Solvent vapour from a spin coater's bowl must leave through the back of its welded PP cabinet. Design the duct between the bowl's socket and the customer's hose.

Datum: the socket's vertical axis, at the height of the outlet's centre.

- Inlet: the socket takes a 20 mm pipe from below, up to a stop 207 mm above the datum. Below it lies an 8 mm PP sheet with a 20.1 mm hole.
- Outlet: a 20.1 mm hole in the 8 mm PP rear panel, 37 mm to the left of the datum. The panel's outer face is 158 mm behind it.
- A hose of 20 mm bore pushes on outside, over 30 mm.
- The rear panel is slid on after the duct.
- Flow is about 100 l/min. Vapour may condense, and no liquid may collect on the way.
- Joints must be tight against solvent vapour.
- 150 a year.

One length of PP pipe, 20 mm outside and 16 mm inside, makes the whole duct. It fits both holes and the hose, and it welds to the PP sheets. Apart from its two end welds and the hose, it has no joint that could leak. The hose's bore equals the pipe's outside, so a hose clip must draw it tight.

The pipe drops from the socket, turns through 90° and runs level to the rear. It never climbs again, so there is no pocket that could fill. The level run doesn't drain by itself, though: the air drives the condensate out into the hose, so the exhaust must run on for a minute after the last wafer.

The 37 mm sideways step is made by a leg slanted at 20°. A second bend of 20° then brings the end square to the panel. About 76 mm of straight pipe follows, enough for the panel to slide over the 30 mm hose spigot and its own 8 mm.

The pipe is bent hot. Both bends have a centreline radius of 60 mm, so the outer wall stretches by 10 / 60 = 17%. At 100 l/min the air moves at 0.00167 / 0.000201 = 8.3 m/s. It drags on the wall with about 0.3 Pa, which moves a film of solvent 0.1 mm deep, at 1 mPa s, by 0.3 × 0.0001 / (2 × 0.001) = 0.015 m/s. The 134 mm of level pipe are then swept in about 9 s.

The model, in OpenSCAD:

```openscad
// Exhaust outlet.

$fn = 192;
eps = 0.01;

DEPTH = 316;
WALL = 8;
AXIS_X = -12;  // spindle's axis, from the cabinet's middle
AXIS_Y = 0;
RECESS_Z = 227;
ROOF_Z = RECESS_Z + WALL;
PORT_Z = 40;
OUTLET_X = -117;
OUTLET_OUT = 30;
PIPE_D = 20;  // PP pipe, DIN 8077
PIPE_BORE = 16;
EXHAUST_AT = [-68, 0];
EXHAUST_BEND_R = 60;
EXHAUST_SLANT = 20;
SOCKET_DEPTH = 12;
EXHAUST_ASIDE = AXIS_X + EXHAUST_AT[0] - OUTLET_X;

EXHAUST_TOP = ROOF_Z + SOCKET_DEPTH - PORT_Z;
EXHAUST_END = DEPTH / 2 + OUTLET_OUT - AXIS_Y;
SLANT_LENGTH = EXHAUST_ASIDE / sin(EXHAUST_SLANT);
SLANT_TANGENT = EXHAUST_BEND_R * tan(EXHAUST_SLANT / 2);  // bend's share of each leg
LAST_BEND_Y = EXHAUST_ASIDE / tan(EXHAUST_SLANT) + SLANT_TANGENT;


module bend(d, angle) {
    rotate([0, 0, 180])
        rotate_extrude(angle = angle)
            translate([EXHAUST_BEND_R, 0])
                circle(d = d);
}

// straight leg along +y
module leg(d, from, to) {
    translate([0, from, 0])
        rotate([-90, 0, 0])
            cylinder(d = d, h = to - from);
}

// solid rod along the exhaust's way, longer by over at both ends
module exhaust_way(d, over = 0) {
    rotate([0, 0, EXHAUST_SLANT]) {
        // down from the socket
        translate([0, 0, EXHAUST_BEND_R - eps])
            cylinder(d = d, h = EXHAUST_TOP + over - EXHAUST_BEND_R + eps);
        translate([0, EXHAUST_BEND_R, EXHAUST_BEND_R])
            rotate([90, 0, 90])
                bend(d, 90);
        // aslant to the outlet's x
        leg(d, EXHAUST_BEND_R - eps, SLANT_LENGTH - SLANT_TANGENT + eps);
    }
    // straight out
    translate([EXHAUST_BEND_R - EXHAUST_ASIDE, LAST_BEND_Y, 0])
        bend(d, EXHAUST_SLANT);
    translate([-EXHAUST_ASIDE, 0, 0])
        leg(d, LAST_BEND_Y - eps, EXHAUST_END + over);
}


difference() {
    exhaust_way(PIPE_D);
    exhaust_way(PIPE_BORE, over = 1);
}
```
